A tracked greenhouse robot needs 120 of these a year, one for each drive sprocket's shaft, to keep the track's pull off the gearbox. The datum is the outer face of the robot's side wall, with distances counted outward. The wall is 6.5 mm thick and has a 56.4 mm hole. Against its inner face lies the gearbox, with a pilot recess of 56.05 mm, 3.5 mm deep, and four M6 threads on a 56 mm square; the wall has matching holes. The shaft has a collar from 7 to 19 mm, with a 6004 bearing (20 × 42 × 12) on either side. A 25 × 42 × 7 lip seal must keep wet grit out, and the turning sprocket hub begins at 44 mm. The track pulls with up to 700 N across the axis, 62 mm out.

With bearing centres at 1 and 25 mm, the outer bearing takes 700 × 61 / 24 = 1.8 kN and the inner one 1.1. They must share one axis, so one 42 mm bore serves both bearings and the seal, and is cut in a single chucking. 6061 bar turns easily and, anodised, stands the wet.

A 36 mm lip stops the inner bearing. A circlip in a 44.5 mm groove holds the outer one, and leaves 4.75 mm of wall round it. The seal sits beyond, and the housing ends at 42 mm, 2 mm short of the hub.

Inward, a 56 mm barrel passes the wall and enters the gearbox's recess by 3 mm, so shaft and gearbox line up whatever the wall's hole does.

The flange is 96 mm across and 8 mm thick. Its four holes lie on the gearbox's square, so the same M6 screws clamp housing, wall and gearbox together. The 54 mm nose leaves room for their heads.

CAD program (CadQuery, mm):

```python
"""Bearing housing. Its axis is z, which runs outward from the robot's middle plane; the side wall's outer face is at z = 108 (CARRIER_X)."""

import math
import cadquery as cq

SIDES = (1, -1)
CLEAR = {3: 3.4, 4: 4.5, 5: 5.5, 6: 6.6, 8: 9.0}  # ISO 273 medium clearance holes
B6004 = (20, 42, 12)
TUB_X = 104
CARRIER_T = 4
CARRIER_X = TUB_X + CARRIER_T
HOUSING_D, HOUSING_FLANGE_D, HOUSING_FLANGE_T, HOUSING_X = 56, 96, 8, (98.5, 150)
GEARBOX_SCREWS = [(a * 28, b * 28) for a in SIDES for b in SIDES]
DRIVE_BEARING_X = (103, 127)
CIRCLIP_X = 139.05


def post(d, z0, z1, places=((0, 0),)):
    """Cylinders along z."""
    return cq.Workplane("XY", origin=(0, 0, z0)).pushPoints(places).circle(d / 2).extrude(z1 - z0)


def chamfered(profile):
    """The (diameter, z) corners of a turned profile; a third number chamfers that corner."""
    out = []
    for k, (d, z, *size) in enumerate(profile):
        if not size:
            out.append((d, z))
            continue
        for other in (profile[k - 1], profile[(k + 1) % len(profile)]):
            dr, dz = (other[0] - d) / 2, other[1] - z
            f = size[0] / math.hypot(dr, dz)
            out.append((d + 2 * dr * f, z + dz * f))
    return out


def half_section(profile):
    return cq.Workplane("XZ").polyline([(d / 2, z) for d, z in chamfered(profile)]).close()


FLANGE_X = CARRIER_X + HOUSING_FLANGE_T
CIRCLIP_GROOVE = (44.5, 1.85)  # DIN 472, 42 x 1.75
HOUSING = [
    (36, HOUSING_X[0], 0.5), (HOUSING_D, HOUSING_X[0], 0.8), (HOUSING_D, CARRIER_X), (HOUSING_FLANGE_D, CARRIER_X, 0.5), (HOUSING_FLANGE_D, FLANGE_X, 0.5),
    (HOUSING_D - 2, FLANGE_X), (HOUSING_D - 2, HOUSING_X[1], 1), (B6004[1], HOUSING_X[1], 0.8), (B6004[1], DRIVE_BEARING_X[0]), (36, DRIVE_BEARING_X[0]),
]

housing = (
    half_section(HOUSING)
    .revolve(360, (0, 0, 0), (0, 1, 0))
    .cut(post(CIRCLIP_GROOVE[0], CIRCLIP_X, CIRCLIP_X + CIRCLIP_GROOVE[1]))
    .cut(post(CLEAR[6], CARRIER_X, FLANGE_X, GEARBOX_SCREWS))
)

result = housing
```
